Three of these hold a resolver's stator in a motor's rear shield, so 3,600 are needed a year. Heights are from the shield's rear face, radii from the shaft axis.

The stator sits in a round seat. Its rim, radius 26.2, stands 1 mm above the face; behind the rim its body has a radius of 24 and rises another 14 mm. The shield has three M3 threads at radius 30, 120° apart, 7 mm deep. Its flat face ends at radius 37.

During alignment the stator is turned by hand with the screws loose; then it must stay put within minutes of arc, under vibration only. The resolver may be changed in service, from the rear, with plain tools. Temperature is up to about 110 °C.

The rim stands 1 mm above the shield, so a flat washer would tilt. A strap with a 1 mm heel lies level: the heel stands on the shield, the toe on the rim, and one M3 screw between them presses on both.

The strap is 11 mm long, 10 mm wide and 4 mm thick. Its toe reaches in to radius 24.5, covers 1.7 mm of the rim and stays 0.5 mm off the body. The heel is 2 mm long and ends at radius 35.5, still on the shield's flat. The screw is about midway between the two contacts, so the rim gets about half its force.

The stepped section is the same over the whole width. It is therefore extruded in 6063-T6, sawn into slices and drilled 3.4 mm in a jig. An M3 x 10 screw has 5 mm of thread in the shield.

The part in FreeCAD (millimetres):

```python
"""Resolver clamp. A strap clamp: its heel stands on the shield, its toe on the resolver's rim.

Its origin is on the screw's axis, in the toe's underside, 1 mm above the shield's rear face; +X points away from the shaft, +Z to the rear.
The places of bearing, shield and resolver are counted along the shaft from the motor's mounting face.
"""

import FreeCAD as App
import Part
from FreeCAD import Vector

M3_CLEAR = 3.4
REAR_BEARING, REAR_BEARING_Y = (17, 40, 12), 121  # 6203-2Z C3
REAR_BEARING_END = REAR_BEARING_Y + REAR_BEARING[2]
WAVE_ROOM = 2
SHIELD_FLOOR = REAR_BEARING_END + WAVE_ROOM
SHIELD_Y = 137
SHIELD_T = 7
SHIELD_END = SHIELD_Y + SHIELD_T
RESOLVER_RIM = 6
RESOLVER_Y = SHIELD_FLOOR + 4
CLAMP_L, CLAMP_W, CLAMP_T, CLAMP_HEEL_L = 11, 10, 4, 2
CLAMP_HEEL = RESOLVER_Y + RESOLVER_RIM - SHIELD_END
CLAMP_SECTION = [(-CLAMP_L / 2, 0), (CLAMP_L / 2 - CLAMP_HEEL_L, 0), (CLAMP_L / 2 - CLAMP_HEEL_L, -CLAMP_HEEL),
                 (CLAMP_L / 2, -CLAMP_HEEL), (CLAMP_L / 2, CLAMP_T), (-CLAMP_L / 2, CLAMP_T)]

points = [Vector(x, -CLAMP_W / 2, z) for x, z in CLAMP_SECTION]
section = Part.Face(Part.makePolygon(points + points[:1]))
clamp = section.extrude(Vector(0, CLAMP_W, 0))
hole = Part.makeCylinder(M3_CLEAR / 2, CLAMP_T + 2 * CLAMP_HEEL, Vector(0, 0, -CLAMP_HEEL))
clamp = clamp.cut(hole)

result = clamp
Part.show(result)
```
